This is the removable top of a racing quadcopter's ball-shaped body, 99 mm across. All places are from the ball's centre: x right, y forward, z up.

- Sits on the body at z = 20, in a mouth 82 mm across with flats 36.2 from the centre on four sides. A 4 mm rib stands at the mouth's back. A soft gasket, 2 mm wide and 2 thick, lies round the mouth in a seat 1.35 deep.
- Eight M3 x 10 screws come in through the body at z = 15.3, 15.5 either side of each flat's middle; their tips reach 32.9 from the centre.
- Camera bracket below, its top at z = 40: M3 screws at x = ±17.7, y = 2 and -11.6.
- Window ring, 18 mm, at y = 18.5, z = 45.4, facing 45° up.
- Two bonded M3 bushes at y = -10 and -23.3; 7 N downward.
- SMA socket leaning back 45°, screws 12.2 apart.
- Blade tips sweep 63.5 mm round axes 97.5 out on the diagonals, at z = 33 to 39.
- A 2.4 GHz aerial lies underneath.
- Splash-proof; 300 a year.

The aerial rules out carbon and metal, and 300 a year doesn't pay for a tool with this many slanted seats. The canopy is sintered in PA12 with a 1.6 mm wall, thicker only at the rim, seats and bosses.

A plain dome would touch the blades, which come within 34 mm of the ball's upright axis. Four hollows of 17 mm radius clear them by more than 3 mm.

A 3.4 mm spigot with 0.2 mm play and a chamfered tip finds the mouth. A notch in it passes the rib, so the canopy can't go on backwards. The flat rim outside the spigot squeezes the gasket by 0.65 mm, which keeps splashes out of the seam. Eight tongues, 8 mm wide and 4.6 thick, hang down behind the body's wall and take M3 inserts, so the screws pull the two walls together.

The window sits in a raised collar that blends into the crown. Screw seats are sunk with rounded lips, and the bushes' pockets have flats that stop them from turning.

The part in CadQuery (millimetres):

```python
"""Canopy."""

import math
import cadquery as cq

ARM = 97.5  # centre to motor axis
ARM_ANGLES = (135, 45, 315, 225)  # front left, front right, rear right, rear left
BALL_R = 49.5
WALL, WAIST_WALL = 1.6, 2.8  # thickest where an arm is slimmest, and at rims, seats and bosses
POD_R = 17.2
ARM_ROOT = 36  # where an arm's skin meets the ball's
ARM_SECTIONS = 36
ARM_SIDE = (40, 72, 11, 90, POD_R)
ARM_TOP = (41, 73, 11, 91, 20)
ARM_KEEL = (38, 75, 15.5, 91, 21)
SCOOP_RING, SCOOP_R, SCOOP_Z, SCOOP_EDGE = 51.5, 17, 39.5, 2  # hollows that clear the blade tips
CANOPY_Z = 20
MOUTH_R, MOUTH_FLAT = 41, 36.2
CANOPY_END = MOUTH_FLAT  # the flats fore and aft
KEY_W = 4  # a rib at the back of the shell's mouth lets the canopy in one way only
FIT, LEAD_IN = 0.2, 0.5  # play on each side at a printed face, and the chamfer that finds it
COLLAR, RIM, SPIGOT, SPIGOT_WALL = 3.4, 1.4, 3.4, 1.2
GASKET_SEAT = 1.35
DIMPLE_EDGE = 1  # the rounded lip of a screw's recess
FLANK_Y, FLANK_Z, FLANK_SEAT = 15.5, 15.3, 42.4  # flank screws
LUG_W, LUG_T = 8, 4.6
LUG_FACE = MOUTH_FLAT - FIT
M3_HOLE = 3.4
INSERT_D = 4
LENS_Y, LENS_Z, LENS_TILT = 18.5, 45.4, 45
LENS_SEAT_R, HOOD_R, HOOD_BLEND = 11, 12.7, 6
BEZEL_D = 18
BEZEL_BODY = 16.8
BEZEL_LIP = 0.8
BEZEL_L = 2.6
TOP_X, TOP_SEATS = 17.7, ((2, 43.8), (-11.6, 42.3))  # top screws: across, then (along, height)
TOP_BOSS_Z = 40
FITTING_SEATS = ((-10, 47), (-23.3, 42.4))  # ring fittings for the action camera's cradle
FITTING_D = 5.6
FITTING_GRIP = 3.2
FITTING_FLANGE, FITTING_FLATS, FITTING_FLANGE_T = 9.5, 6.6, 1.5  # its flats lie in a pocket of the crown
ANTENNA_LEAN, SMA_SEAT, SMA_PAD = 45, 49.4, 5
SMA_FLANGE = (16, 5.8, 1.6)
SMA_HOLES = 12.2
SIDES = (1, -1)


def turn_about(axis, angle):
    return cq.Location((0, 0, 0), axis, angle)


X, Y, Z = (1, 0, 0), (0, 1, 0), (0, 0, 1)
LENS = cq.Location((0, LENS_Y, LENS_Z)) * turn_about(X, LENS_TILT - 90)  # Z along the line of sight, Y down the nose
SMA = turn_about(X, 90 - ANTENNA_LEAN) * cq.Location((0, 0, SMA_SEAT))
PODS = [turn_about(Z, a) * cq.Location((ARM, 0, 0)) for a in ARM_ANGLES]  # X points away from the ball
TOP_SCREWS = [cq.Location((i * TOP_X, y, z)) for i in SIDES for y, z in TOP_SEATS]
TOP_BOSSES = [cq.Location((i * TOP_X, y, TOP_BOSS_Z)) for i in SIDES for y, _ in TOP_SEATS]
FITTINGS = [cq.Location((0, y, z)) for y, z in FITTING_SEATS]


def flank(turn, along, z):
    """A place on the ball's upright middle plane, with Z pointing out through the flank."""
    return turn_about(Z, turn) * cq.Location((0, along, z)) * turn_about(Y, 90)


UPPER_FLANKS = [flank(turn, i * FLANK_Y, FLANK_Z) for turn in (0, 90, 180, 270) for i in SIDES]


def at(places, tool):
    """Copies of a tool, one at each place."""
    return cq.Workplane().newObject([tool.val().moved(place) for place in places])


def turned(*outline):
    """A solid of revolution about Z from (radius, z) corners."""
    return cq.Workplane("XZ").polyline(outline).close().revolve(360, (0, 0, 0), (0, 1, 0))


def rod(d, start, end):
    return cq.Workplane(origin=(0, 0, start)).circle(d / 2).extrude(end - start)


def dimple(r, flare=0.6, depth=6):
    """A drafted recess above a screw's seat."""
    return turned((0, 0), (r, 0), (r + flare * depth, depth), (0, depth))


def arm_outline(s, line, wall):
    """Half size of an arm at s from the centre: along the ball, through the waist, then round the pod."""
    root, neck, waist, pod, bulge = line
    ball_r, pod_r = BALL_R - wall, POD_R - wall
    root, pod = root * ball_r / BALL_R, ARM - (ARM - pod) * pod_r / POD_R
    waist, bulge = waist - wall * WAIST_WALL / WALL, bulge - wall
    ball = lambda x: math.sqrt(ball_r**2 - x**2)
    egg = lambda x: bulge * math.sqrt(1 - ((x - ARM) / pod_r) ** 2)
    if s <= root:
        return ball(s)
    if s >= pod:
        return egg(s)
    if s < neck:
        end, high, slope = root, ball(root), -root / ball(root)
    else:
        end, high, slope = pod, egg(pod), (ARM - pod) * (bulge / pod_r) ** 2 / egg(pod)
    t = (s - neck) / (end - neck)
    return waist + (high - waist) * t * t * (3 - 2 * t) + slope * (end - neck) * t * t * (t - 1)


def arm_stations(wall):
    """Sections at even steps along the skin; the first ones lie on the ball, so that the arm leaves it smoothly."""
    ball_r = BALL_R - wall
    first, last = ARM_ROOT * ball_r / BALL_R, ARM + POD_R - wall - 0.03
    fine = [first + (last - first) * math.sin(k * math.pi / 2000) for k in range(1001)]
    line = [(s, arm_outline(s, ARM_SIDE, wall)) for s in fine]
    run = [0]
    for a, b in zip(line, line[1:]):
        run.append(run[-1] + math.dist(a, b))
    step = run[-1] / ARM_SECTIONS
    lead = [ball_r * math.cos(math.acos(first / ball_r) + k * step / ball_r) for k in range(7, 0, -1)]
    return lead + [fine[sum(r <= k * step + 1e-9 for r in run) - 1] for k in range(ARM_SECTIONS + 1)]


def arm_section(s, wall):
    """Two half ellipses that meet at the arm's sides."""
    side, top, keel = (arm_outline(s, line, wall) for line in (ARM_SIDE, ARM_TOP, ARM_KEEL))
    centre, normal, across = cq.Vector(s, 0, 0), cq.Vector(1, 0, 0), cq.Vector(0, 1, 0)
    return cq.Wire.assembleEdges(
        [
            cq.Edge.makeEllipse(side, top, centre, normal, across, 0, 180),
            cq.Edge.makeEllipse(side, keel, centre, normal, across, 180, 360),
        ]
    )


def ball_with_arms(wall):
    """The ball and its four arms as one smooth solid, wall inside the skin."""
    root = ARM_ROOT * (BALL_R - wall) / BALL_R
    loft = cq.Solid.makeLoft([arm_section(s, wall) for s in arm_stations(wall)])
    arm = cq.Workplane(obj=loft).cut(cq.Workplane().box(2 * root, 3 * BALL_R, 3 * BALL_R))
    ball = (
        cq.Workplane()
        .sphere(BALL_R - wall)
        .intersect(cq.Workplane().box(2 * root, 2 * root, 3 * BALL_R).rotate((0, 0, 0), Z, 45))
    )
    arms = [face.rotate((0, 0, 0), Z, a) for a in ARM_ANGLES for face in arm.faces("not <X").vals()]
    shell = cq.Shell.makeShell([*ball.faces("%SPHERE").vals(), *arms])
    return cq.Workplane(obj=cq.Solid.makeSolid(shell))


def scoops(r):
    return at(PODS, cq.Workplane(obj=cq.Solid.makeTorus(SCOOP_RING, r, cq.Vector(0, 0, SCOOP_Z))))


def flatted(r, width, length, start, end):
    """An upright round bar with flats."""
    bar = cq.Workplane(origin=(0, 0, start)).circle(r).extrude(end - start)
    return bar.intersect(cq.Workplane(origin=(0, 0, start)).rect(width, length).extrude(end - start))


def mouth(grow, start, end):
    """The opening in the ball: a circle with a flat on each flank, and one fore and aft."""
    return flatted(MOUTH_R + grow, 2 * (MOUTH_FLAT + grow), 2 * (CANOPY_END + grow), start, end)


def hood():
    """The raised collar round the lens, which runs out into the crown."""
    return (
        cq.Workplane("XZ")
        .moveTo(0, -15)
        .lineTo(0, 0)
        .lineTo(LENS_SEAT_R + 0.3, 0)
        .threePointArc((HOOD_R - 0.4438, -0.3741), (HOOD_R, -1.3))
        .threePointArc((HOOD_R + 2.1026, -8.864), (HOOD_R + 7, -15))
        .close()
        .revolve(360, (0, 0, 0), (0, 1, 0))
        .rotate((0, 0, 0), Z, 90)
    )


def round_joint(part, before, tool, r):
    """Round the edges along which a tool has met the skin."""

    def on_both(edge):
        point = cq.Vertex.makeVertex(*edge.positionAt(0.5).toTuple())
        return all(any(point.distance(face) < 0.01 for face in body.faces().vals()) for body in (tool, before))

    return part.edges().filter(on_both).fillet(r)


def sma_pad(start, end):
    return (
        cq.Workplane(origin=(0, 0, start))
        .slot2D(SMA_FLANGE[0] + 1.4, SMA_FLANGE[1] + 1.4, 90)
        .extrude(end - start)
    )


def skin():
    part = ball_with_arms(0).cut(scoops(SCOOP_R))
    rims = [e for f in part.faces("%TORUS").vals() for e in f.outerWire().Edges()]
    part = part.newObject(rims).fillet(SCOOP_EDGE)

    collar = at([LENS], hood())
    part = round_joint(part.union(collar), part, collar, HOOD_BLEND)
    part = part.cut(at([LENS], dimple(LENS_SEAT_R, 1, 8).rotate((0, 0, 0), Z, -90)))  # clears the field of view

    part = part.union(at([SMA], sma_pad(-SMA_PAD, 0))).cut(at([SMA], sma_pad(0, 2)))
    part = part.union(at(FITTINGS, turned((0, -3), (5.8, -3), (4.4, 0), (0, 0))))
    part = part.cut(at(FITTINGS, dimple(4.4, 0.5)))

    recesses = at(TOP_SCREWS, dimple(3.6))
    part = round_joint(part.cut(recesses), part, recesses, DIMPLE_EDGE)
    recesses = at(UPPER_FLANKS, dimple(3.3, 0.45).translate((0, 0, FLANK_SEAT)))
    return round_joint(part.cut(recesses), part, recesses, DIMPLE_EDGE)


def room():
    """The hollow inside; what is taken from it stands in the wall as rims, bosses and columns"""
    low, high = CANOPY_Z - COLLAR, CANOPY_Z + RIM
    rim = rod(2 * (BALL_R + 8), low, high).cut(mouth(-FIT - SPIGOT_WALL, low, high))
    flank_boss = turned(
        (0, MOUTH_FLAT),
        (3.4, MOUTH_FLAT),
        (3.4, FLANK_SEAT - 3),
        (6.2, FLANK_SEAT),
        (6.2, BALL_R),
        (0, BALL_R),
    )
    lens_seat = dimple(LENS_SEAT_R + 0.2, 1, 8).rotate((0, 0, 0), Z, -90).translate((0, 0, BEZEL_LIP / 2 - BEZEL_L))
    fitting_boss = dimple(FITTING_FLANGE / 2 + FIT + 1, 0.1, 10).translate((0, 0, -FITTING_GRIP - FITTING_FLANGE_T))
    return (
        ball_with_arms(WALL)
        .cut(scoops(SCOOP_R + WALL))
        .cut(rim)
        .cut(at(UPPER_FLANKS, flank_boss))
        .cut(at([LENS], lens_seat))
        .cut(at(TOP_BOSSES, dimple(4, 0.5, 8)))
        .cut(at(FITTINGS, fitting_boss))
        .cut(at([SMA], sma_pad(-SMA_PAD + 0.2, 1)))
    )


def key(play, start, end):
    """The notch that passes the rib at the back of the canopy's mouth"""
    return (
        cq.Workplane(origin=(0, -CANOPY_END, start))
        .rect(KEY_W + 2 * play, 2 * (SPIGOT_WALL + play))
        .extrude(end - start)
    )


def spigot(tip, root):
    """From its cover at root to its chamfered tip."""
    return mouth(-FIT, tip, root).faces("<Z").chamfer(LEAD_IN).cut(mouth(-FIT - SPIGOT_WALL, tip, root))


def lug(reach):
    """A tongue in a flank's frame, its bore cut later; it runs reach along X to its cover."""
    lead_in = (
        cq.Workplane()
        .box(2 * LEAD_IN, LUG_W, 2 * LEAD_IN)
        .rotate((0, 0, 0), Y, 45)
        .translate((LUG_W / 2, 0, LUG_FACE))
    )
    return (
        cq.Workplane(origin=(0, 0, LUG_FACE - LUG_T))
        .moveTo(reach, -LUG_W / 2)
        .lineTo(0, -LUG_W / 2)
        .threePointArc((LUG_W / 2, 0), (0, LUG_W / 2))
        .lineTo(reach, LUG_W / 2)
        .close()
        .extrude(LUG_T)
        .cut(lead_in)
    )


def fitting_flange(grow, start, end):
    return flatted(FITTING_FLANGE / 2 + grow, 2 * FITTING_FLANGE, FITTING_FLATS + 2 * grow, start, end)


canopy = skin().intersect(rod(2 * (BALL_R + 8), CANOPY_Z, CANOPY_Z + BALL_R)).cut(room())
canopy = canopy.union(spigot(CANOPY_Z - SPIGOT, CANOPY_Z))
canopy = canopy.cut(key(2 * FIT, CANOPY_Z - SPIGOT, CANOPY_Z - GASKET_SEAT + 2 * FIT))

lugs = at(UPPER_FLANKS, lug(FLANK_Z - CANOPY_Z - RIM)).combine().intersect(mouth(-FIT, 0, BALL_R))
canopy = canopy.union(lugs)
canopy = canopy.cut(at(UPPER_FLANKS, rod(INSERT_D, LUG_FACE - LUG_T - 1, LUG_FACE + 1)))

bezel = turned(
    (0, 1),
    (BEZEL_D / 2 + FIT, 1),
    (BEZEL_D / 2 + FIT, -BEZEL_LIP / 2),
    (BEZEL_BODY / 2 + FIT, -BEZEL_LIP / 2),
    (BEZEL_BODY / 2 + FIT, -9),
    (0, -9),
)
canopy = canopy.cut(at([LENS], bezel))
canopy = canopy.cut(at(TOP_SCREWS, rod(M3_HOLE, -6, 1)))
canopy = canopy.cut(at(FITTINGS, rod(FITTING_D + 2 * FIT, -FITTING_GRIP, 1)))
canopy = canopy.cut(at(FITTINGS, fitting_flange(FIT, -10, -FITTING_GRIP)))
canopy = canopy.cut(at([SMA], rod(4.6, -8, 1)))
canopy = canopy.cut(at([SMA * cq.Location((0, i * SMA_HOLES / 2, 0)) for i in SIDES], rod(1.7, -8, 1)))

result = canopy
```
